A planetary reducer must be mounted, shaft down, on top of a tubular drive housing, and this part joins the two. The reducer's body is 115 mm across. On its lower face it has an 80 mm pilot, 4 mm high, and four M10 threads, 20 deep, on a 100 mm circle. The housing ends in a flange of 150 mm with an 80 mm spigot, also 4 mm high, and four M8 threads on a 133 mm circle, turned 45° from the reducer's. Its bore is only 70 mm wide, so no screw can be reached from inside. Both must share one axis, as a coupling joins their shafts. The peak torque is 112 N m. 24 a year.

The reducer's threads face down onto the housing, where no key can reach them. So the joint is made in two steps: the plate is first screwed to the reducer on the bench, then the pair is set on the housing and screwed down from above.

It is a disc of 6061-T6, 150 mm across like the flange and 20 mm thick. The M10 heads are sunk 11 mm into the underside so that it lies flat. The 9 mm left under them lets an M10 x 25 reach 16 mm into the reducer. The M8 heads stand outside the reducer's body, clear of it by 2.5 mm.

One 80 mm bore runs right through and takes the reducer's pilot from above and the housing's spigot from below. Turned in one cut, it puts both on the same axis. Only 1.5 mm of metal remains between it and the M10 recesses. The torque is a light load, 560 N a screw.

The part in FreeCAD (millimetres):

```python
"""Reducer plate."""

import math
import FreeCAD as App
import Part
from FreeCAD import Vector

DRIVE_T = 20
REDUCER_PILOT = 80
REDUCER_PCD = 100
HOUSING_FLANGE = 150
FLANGE_PCD = 133
CLEAR = {5: 5.5, 6: 6.6, 8: 9, 10: 11, 12: 13.5, 16: 17.5, 20: 22}
COUNTERBORE = {8: (14, 9), 10: (17, 11)}
UP, DOWN = Vector(0, 0, 1), Vector(0, 0, -1)


def ring(pcd, count=4, start=45):
    return [(pcd / 2 * math.cos(a), pcd / 2 * math.sin(a)) for a in (math.radians(start + 360 * k / count) for k in range(count))]


def on(z, points):
    return [Vector(x, y, z) for x, y in points]


def rims(shape, d):
    """The circular edges of that diameter."""
    return [e for e in shape.Edges if isinstance(e.Curve, Part.Circle) and abs(e.Curve.Radius - d / 2) < 1e-6]


def bore(shape, d, depth, places, direction):
    """Plain holes with a flat end, or through a wall of that depth."""
    for place in places:
        shape = shape.cut(Part.makeCylinder(d / 2, depth, place, direction))
    return shape


def counterbore(shape, m, thickness, places, direction):
    shape = bore(shape, CLEAR[m], thickness, places, direction)
    return bore(shape, *COUNTERBORE[m], places, direction)


REDUCER_BOLTS = ring(REDUCER_PCD)
FLANGE_BOLTS = ring(FLANGE_PCD, start=0)

base = Vector(0, 0, -DRIVE_T)
plate = Part.makeCylinder(HOUSING_FLANGE / 2, DRIVE_T, base)
plate = plate.cut(Part.makeCylinder(REDUCER_PILOT / 2, DRIVE_T, base))
plate = plate.makeChamfer(1, rims(plate, HOUSING_FLANGE))
plate = plate.makeChamfer(0.5, rims(plate, REDUCER_PILOT))

plate = counterbore(plate, 10, DRIVE_T, on(-DRIVE_T, REDUCER_BOLTS), UP)
plate = bore(plate, CLEAR[8], DRIVE_T, on(0, FLANGE_BOLTS), DOWN)

result = plate
Part.show(result)
```
